At the wrist of our robot arm, two air lines and one sensor cable come out to the gripper. This block is their connection point.

Datum: the wrist's pitch axis, x forward, z up, y outward from the flange that the block sits on. That flange has two M3 screws at x = 25.1, z = ±14.5. The block stands in an opening in the plastic cover, from x = 3.5 to 44.5 and z = -22.5 to 22.5; outward it is free.

Hoses arrive from behind on M5 fittings, and matching fittings leave forward. These are 8.1 mm across their corners, with 3.5 mm studs. The sensor socket is 10.5 mm across, faces forward, and has an M5 × 0.5 stud 9 mm long. A 1.5 mm strip, screwed on, covers the block's outer edge. Expect coolant splashes and 50 N on a snagged hose. Quantity: 400 a year.

All three lines pass one upright wall, so the block is an L: a 2 mm foot on the flange and a 9 mm wall at its rear. It is milled from 6061 flat bar, turned over, then drilled from behind, and anodised black against coolant. It measures 40 × 44 mm and leaves at least 0.5 mm to the cover's opening.

The 9 mm wall takes a 3.5 mm stud from each side with 2 mm between them, and the whole thread of the sensor socket. The ports lie 7.7 mm above the flange, which leaves 0.45 mm under the socket. The air ports are 9 mm apart and the socket 10 mm from the nearer one, so the bodies clear each other by 0.7 mm or more.

The two M3 screws go through the foot, ahead of the wall. The wall's outer edge has two M3 threads for the strip.

The model, in build123d:

```python
"""Hand block.

The axes point as in the brief, but the origin lies 250 mm behind the wrist's pitch axis and 48.5 mm inward from the flange's face."""

import math
from collections import namedtuple
from build123d import *

SHOULDER_X, SHOULDER_Z, UPPER_ARM, ELBOW_OFFSET, FOREARM, FLANGE_X = 100, 350, 250, 130, 250, 85
RANGE = {"J1": (-160, 160), "J2": (-45, 135), "J3": (50, 170), "J4": (-160, 160), "J5": (-120, 120), "J6": (-200, 200)}
OVERRUN = 1  # degrees from the controller's limit to where the stop's buffer touches
STOCK = 2
HEAD_REAR = -13
NIP = 0.02
J1_SEAT = 62
CASE_SEAT = 106
J1_MOTOR_Z = 150
TUBE_D = 18
CARRIER_T = 24
CARRIER_LIP = 5
DOWEL = (3, 8)
ZERO_PIN = 4
J4_SEAT, ROOT_X, ROOT_T = 14, 54, 8
BAR_IN = 40
BAR_OUT = 46
BAR_HIGH = 37
LUG_Z = 26
J5_SEAT = -19
HUB_Y = 31.5
J6_SEAT = 67
PLATE_T = 4
CLIP_REACH = 12
X, Y, Z = Vector(1, 0, 0), Vector(0, 1, 0), Vector(0, 0, 1)
J2, J3, J4, J5 = Vector(SHOULDER_X, 0, SHOULDER_Z), Z * UPPER_ARM, Z * ELBOW_OFFSET, X * FOREARM  # each in the link before it
ORIGIN = Vector(0, 0, 0)
CUT = Mode.SUBTRACT
ASIDE = Mode.PRIVATE
PITCH = {2: 0.4, 2.5: 0.45, 3: 0.5, 4: 0.7, 5: 0.8, 6: 1, 8: 1.25}
CLEAR = {2.5: 2.9, 3: 3.4, 4: 4.5, 5: 5.5, 6: 6.6, 8: 9}


def sin(a):
    return math.sin(math.radians(a))


def cos(a):
    return math.cos(math.radians(a))


def plane(at, way, x=None):
    way = Vector(way)
    return Plane(Vector(at), x_dir=x if x is not None else X if abs(way.X) < 1e-6 else Z.cross(way), z_dir=way)


def polar(r, a, axis=Z):
    """A step of r square to the axis: from x toward y about z, from x toward z about y, from y toward z about x."""
    u, v = (X, Y) if abs(axis.Z) > 0.5 else (X, Z) if abs(axis.Y) > 0.5 else (Y, Z)
    return u * (r * cos(a)) + v * (r * sin(a))


def circle_of(centre, axis, pcd, count, start=0):
    return [Vector(centre) + polar(pcd / 2, start + 360 * k / count, axis) for k in range(count)]


def pad(at, way, size, r, height, draft=0, x=None):
    """A rectangle with round corners, drawn out along a direction."""
    with BuildPart(mode=ASIDE) as part:
        with BuildSketch(plane(at, way, x)):
            RectangleRounded(*size, r) if r else Rectangle(*size)
        extrude(amount=height, taper=draft)
    return part.part


def block(xs, ys, zs, mode=Mode.ADD, r=0, along=Axis.Z):
    """A box between limits, its edges along one axis (or all, with None) rounded by r."""
    low, high = zip(*map(sorted, (xs, ys, zs)))
    box = Solid.make_box(*(b - a for a, b in zip(low, high)), Plane(low))
    add(box.fillet(r, box.edges().filter_by(along) if along else box.edges()) if r else box, mode=mode)


Cut = namedtuple("Cut", "kind spots way d depth through opening size x arc pitch", defaults=(False, 0, None, None, None, None))


def tapped(spots, way, m, depth, through=False, pitch=None):
    return Cut("tap", [Vector(p) for p in spots], way, m, depth, through, pitch=pitch or PITCH[m])


def drilled(spots, way, d, depth):
    return Cut("drill", [Vector(p) for p in spots], way, d, depth, True)


def reamed(spots, way, d, depth, through=True):
    return Cut("ream", [Vector(p) for p in spots], way, d, depth, through)


def pocket(spots, way, d, depth, opening=0):
    return Cut("pocket", [Vector(p) for p in spots], way, d, depth, opening=opening)


def bored(at, way, d, depth, opening=0):
    """A seat with a lead-in; up to 100 across it is fine-bored."""
    return Cut("bore", [Vector(at)], way, d, depth, opening=opening)


def spot_faced(spots, way, d, stock=STOCK + 1, opening=0):
    return pocket([Vector(p) + way * stock for p in spots], way, d, stock, opening)


def faced(at, way, size, stock=STOCK + 1, x=None):
    return Cut("face", [Vector(at) + way * stock], way, 0, stock, size=size, x=x)


def window(at, way, size, r, depth, x=None):
    return Cut("window", [Vector(at)], way, 2 * r, depth, size=size, x=x)


def lifted(cut, by):
    """The spots of a cut, moved out of the metal."""
    return [p + cut.way * by for p in cut.spots]


def clearance(cut, thickness, gap=0):
    """Holes for the screws of a tapped pattern, in a piece that lies on it."""
    return drilled(lifted(cut, gap + thickness), cut.way, CLEAR[cut.d], thickness)


LEAD_IN, REAMED_OFF, REAMER_ROOM = 0.5, 0.2, 1


def machine(cuts):
    """Takes the cuts from the part that is being built."""
    for cut in cuts.values() if isinstance(cuts, dict) else cuts:
        down = -cut.way
        if cut.kind in ("face", "window"):
            add(pad(cut.spots[0], down, cut.size, cut.d / 2, cut.depth, x=cut.x), mode=CUT)
        elif cut.kind == "keyseat":
            with BuildSketch(plane(cut.spots[0], down, cut.x), mode=ASIDE) as slot:
                SlotOverall(*cut.size)
            extrude(slot.sketch, cut.depth, dir=down, mode=CUT)
        elif cut.kind == "groove":
            top = plane(cut.spots[0], down)
            with BuildSketch(top, mode=ASIDE) as slot:
                SlotArc(Edge.make_three_point_arc(*((q.X, q.Y) for q in map(top.to_local_coords, cut.arc))), cut.d)
            extrude(slot.sketch, cut.depth, dir=down, mode=CUT)
        else:
            r, steps = cut.d / 2, [(cut.d / 2, 0), (cut.d / 2, cut.depth)]
            if cut.kind == "bore":
                steps[:1] = [(r + LEAD_IN, 0), (r, LEAD_IN)]
            if cut.kind == "tap" and not cut.through:
                core = r - cut.pitch / 2
                steps += [(core, cut.depth), (core, cut.depth + 3 * cut.pitch)]
            if cut.kind == "ream" and not cut.through:
                steps += [(r - REAMED_OFF / 2, cut.depth), (r - REAMED_OFF / 2, cut.depth + REAMER_ROOM)]
            outline = Face(Wire.make_polygon([(0, 0, 0), *((a, 0, b) for a, b in steps), (0, 0, steps[-1][1])]))
            tool = Solid.revolve(outline, 360, Axis.Z)
            add([plane(p, down) * tool for p in cut.spots], mode=CUT)


Pulley = namedtuple("Pulley", "name pitch teeth bore width flanges hub screw")
NARROW_PULLEY = Pulley("Narrow pulley", 3, 24, 8, 7, 1, None, 3)
Belt = namedtuple("Belt", "length width back driver driven")
BELT = {"J1": Belt(228, 9, 1.2, Pulley("J1 motor pulley", 3, 26, 11, 11, 2, (24, 7), 3), Pulley("J1 pulley", 3, 60, 38, 11, 1, (52, 7), 3)),
        "J2": Belt(425, 9, 1.7, Pulley("J2 motor pulley", 5, 24, 11, 11, 2, (28, 7), 4), Pulley("J2 pulley", 5, 24, 11, 11, 1, (28, 7), 4)),
        "J3": Belt(261, 6, 1.2, Pulley("J3 motor pulley", 3, 24, 8, 7, 2, (20, 6), 3), Pulley("J3 pulley", 3, 24, 8, 7, 1, (20, 4.5), 3)),
        "J4": Belt(186, 6, 1.2, NARROW_PULLEY, Pulley("J4 pulley", 3, 48, 25, 9, 1, (38, 7), 3)),
        "J5": Belt(309, 6, 1.2, Pulley("J5 motor pulley", 3, 24, 8, 7, 2, None, 3), NARROW_PULLEY)}


def centres(b):
    """Centre distance of a belt's pulleys."""
    free, step = b.length - b.driver.pitch * (b.driver.teeth + b.driven.teeth) / 2, b.driver.pitch * (b.driven.teeth - b.driver.teeth) / math.pi
    return (free + math.sqrt(free * free - 2 * step * step)) / 4


Pivot = namedtuple("Pivot", "size ratio grams rim body pilot length output out_pcd out_m ring_pcd wave centre cheek carrier_m pulley_y motor_angle tie_angle")
PIVOT = {"J2": Pivot(25, 120, 1500, 107, 86, 67, 46, 58, 42, 8, 96, 61, J2, 76, 5, 91, 249, 90),
         "J3": Pivot(20, 100, 980, 93, 72, 56, 38, 45, 32, 6, 82, 49, J3, 66, 4, 79, 227, 115)}
Hollow = namedtuple("Hollow", "output output_to pilot out_pcd out_screws case case_from case_to case_pcd case_screws case_start m shaft bore length wave")
HOLLOW = {"J1": Hollow(90, 19.5, 60, 77, 12, 115, 20, CASE_SEAT - J1_SEAT, 102, 12, 0, 4, 38, 29, 71, 61),
          "J4": Hollow(64, 16.5, 45, 54, 8, 84, 17, ROOT_X - J4_SEAT, 74, 6, 45, 3, 25, 19, 65, 43)}
MOTOR_AT = {j: p.centre + Y * p.cheek + polar(centres(BELT[j]), p.motor_angle, Y) for j, p in PIVOT.items()}
MOTOR_AT["J1"] = Vector(-centres(BELT["J1"]), 0, J1_MOTOR_Z)  # behind the axis, where it lifts out once the rear panel is off
MOTOR_AT["J4"] = J4 + X * (HEAD_REAR - PLATE_T) + Z * centres(BELT["J4"])
MOTOR_AT["J5"] = J5 - Y * BAR_OUT - X * centres(BELT["J5"])
MOTOR_PLANE = {"J1": plane(MOTOR_AT["J1"], -Z, X), "J2": plane(MOTOR_AT["J2"], Y, Z),
               "J3": plane(MOTOR_AT["J3"], Y, -polar(1, PIVOT["J3"].motor_angle, Y)),
               "J4": plane(MOTOR_AT["J4"], X, -Z), "J5": plane(MOTOR_AT["J5"], -Y, X), "J6": plane(X * (J6_SEAT - 27), X, Z)}
SMALL_PLATE_SLOTS = [(x, y) for x in (3, 15) for y in (-28, 28)]
Stop = namedtuple("Stop", "r angle peg buffer length")
STOP = {"J1": Stop(72, 0, 20, 26, 12), "J2": Stop(62, 180, 20, 26, 12), "J3": Stop(56, 265, 15, 20, 10), "J4": Stop(37, 45, 6, 9, 7), "J5": Stop(29, 0, 6, 9, 7)}
STOP_PIN = {"J1": 40, "J4": 20, "J5": 20}


def stop_angles(joint, width):
    """Centres of the two round seats of that width in which a stop's buffer lands."""
    s, (low, high) = STOP[joint], RANGE[joint]
    zero, reach = s.angle - 90 * (joint == "J3"), OVERRUN - math.degrees((width - s.buffer) / 2 / s.r)
    return zero + low - reach, zero + high + reach


def output_dowel(joint):
    """Where the dowel stands in a reducer's output face."""
    if joint in PIVOT:
        return polar(PIVOT[joint].output / 2 - 3.5, 22.5)
    return X * HOLLOW[joint].out_pcd / 2 if joint in HOLLOW else polar(12, 90) if joint == "J5" else polar(8, 45)


def hollow_output(joint):
    """Where the screws go into a hollow unit's output."""
    h = HOLLOW[joint]
    return circle_of(ORIGIN, Z, h.out_pcd, h.out_screws, 180 / h.out_screws)


def on_motor(joint, spots, z=0):
    return [MOTOR_PLANE[joint].from_local_coords((x, y, z)) for x, y, *_ in spots]


def output_y(p):
    return p.cheek + CARRIER_LIP - CARRIER_T - p.length


OUTPUT = {"J1": plane(Z * J1_SEAT, Z), **{j: plane(Y * output_y(p), Y) for j, p in PIVOT.items()}, "J4": plane(X * ROOT_X, -X, Y),
          "J5": plane(Y * J5_SEAT, -Y), "J6": plane(X * (J6_SEAT + 8 - FLANGE_X), -X, Z)}


def dowel_seat(joint, depth):
    return reamed([OUTPUT[joint].from_local_coords(output_dowel(joint))], OUTPUT[joint].z_dir, DOWEL[0], depth)


J4_ZERO = Vector(0, 36.5, -28.5)
LUGS = [Vector(x, y, -LUG_Z) for x in (82, 222) for y in (-52, 52)]
FORE_TIE, FORE_BOND = Vector(180, BAR_OUT, -CLIP_REACH), Vector(204, BAR_OUT, -30)
J5_LUG_Y, J5_STUB_SCREWS = HUB_Y + 1.5, (30, -30, 150, 210)
FOREARM_CUTS = {
    "root": faced(X * ROOT_X, -X, (104, 82), 4),
    "pilot": bored(X * ROOT_X, -X, HOLLOW["J4"].pilot, 2.5),
    "tube": bored(X * (ROOT_X + 2.5), -X, TUBE_D, ROOT_T),
    "output": drilled(map(OUTPUT["J4"].from_local_coords, hollow_output("J4")), -X, CLEAR[3], ROOT_T),
    "output dowel": dowel_seat("J4", ROOT_T),
    "stop pin": reamed([X * ROOT_X + polar(STOP["J4"].r, STOP["J4"].angle, X)], -X, STOP["J4"].peg - NIP, STOP_PIN["J4"] - STOP["J4"].length),
    "roll zero": reamed([J4_ZERO + X * ROOT_X], -X, ZERO_PIN, ROOT_T),
    "motor face": window((MOTOR_AT["J5"].X, -BAR_OUT - 3, 0), -Y, (56, 96), 9, 3),
    "carrier face": spot_faced([J5 - Y * BAR_OUT], -Y, 69, 14),
    "carrier seat": bored(J5 - Y * BAR_OUT, -Y, 55, BAR_OUT - BAR_IN + 0.5),
    "carrier": tapped([J5 - Y * BAR_OUT + polar(31, a, Y) for a in (45, 135, 225, 315)], -Y, 3, BAR_OUT - BAR_IN, True),
    "motor window": window(MOTOR_AT["J5"], -Y, (44, 43), 7, BAR_OUT - BAR_IN + 1),
    "motor plate": tapped(on_motor("J5", SMALL_PLATE_SLOTS), -Y, 4, BAR_OUT - BAR_IN + 1, True),
    "stub face": spot_faced([J5 + Y * BAR_OUT], Y, 69, 14),
    "stub seat": bored(J5 + Y * BAR_OUT, Y, 38, BAR_OUT - J5_LUG_Y + 0.5),
    "stub": tapped([J5 + Y * BAR_OUT + polar(STOP["J5"].r, a, Y) for a in J5_STUB_SCREWS], Y, 3, BAR_OUT - BAR_IN + 1),
    "stop seats": pocket([J5 + Y * BAR_OUT + polar(STOP["J5"].r, a, Y) for a in stop_angles("J5", STOP["J5"].buffer)], Y, STOP["J5"].buffer, BAR_OUT - J5_LUG_Y + 1),
    "wrist zero": reamed([J5 + Vector(-STOP["J5"].r, BAR_OUT, 0)], Y, ZERO_PIN, BAR_OUT - J5_LUG_Y),
    "bond": tapped([FORE_BOND], Y, 4, BAR_OUT - BAR_IN, True),
    "cable window": window((114, BAR_OUT + 3, 0), Y, (70, 34), 9, 10),
    "tie face": window((189, BAR_OUT + 3, -15), Y, (48, 70), 9, 3),
    "tie": tapped([FORE_TIE], Y, 4, FORE_TIE.Y - BAR_IN, True),
    "top window": window((107, 0, BAR_HIGH + 1), Z, (48, 56), 9, 8),
    "top faces": spot_faced([(x, y, BAR_HIGH - 1) for x in (72, 142) for y in (-22, 22)], Z, 16),
    "upper cover": tapped([(x, y, BAR_HIGH - 1) for x in (72, 142) for y in (-22, 22)], Z, 3, 5, True),
    "lug faces": spot_faced(LUGS, -Z, 13, 12),
    "lower cover": tapped(LUGS, -Z, 3, 8, True)}
BLOCK_X, BLOCK_END, BLOCK_HALF, BLOCK_SEAT, BLOCK_T, PORT_Y = 254, 294, 22, BAR_OUT + 2.5, 2, 56.2
BLOCK_WALL, BLOCK_TOP, AIR_PORTS, HAND_SOCKET = 9, 62, (13, 4), -6
HAND_SOCKET_PITCH = 0.5  # IEC 61076-2-105: M5 x 0.5
PORT_STRIP, PORT_STRIP_SCREWS = plane((BLOCK_X + BLOCK_WALL / 2, BLOCK_TOP, 0), Y), [(0, -18.5), (0, 18.5)]
BLOCK_CUTS = {"step": window(((BLOCK_X + BLOCK_WALL + BLOCK_END + 8) / 2, BLOCK_TOP, 0), Y, (BLOCK_END + 8 - BLOCK_X - BLOCK_WALL, 2 * BLOCK_HALF + 16), 7, BLOCK_TOP - BLOCK_SEAT - BLOCK_T),
              "screws": clearance(FOREARM_CUTS["stub"]._replace(spots=FOREARM_CUTS["stub"].spots[:2]), BLOCK_T, 2.5),
              "strip": tapped(map(PORT_STRIP.from_local_coords, PORT_STRIP_SCREWS), Y, 3, 6),
              "air": tapped([(BLOCK_X, PORT_Y, z) for z in AIR_PORTS], -X, 5, BLOCK_WALL, True),
              "socket": tapped([(BLOCK_X, PORT_Y, HAND_SOCKET)], -X, 5, BLOCK_WALL, True, HAND_SOCKET_PITCH)}

with BuildPart() as part:
    block((BLOCK_X, BLOCK_END), (BLOCK_SEAT, BLOCK_TOP), (-BLOCK_HALF, BLOCK_HALF), r=1, along=Axis.Y)
    machine(BLOCK_CUTS)

result = part.part
```
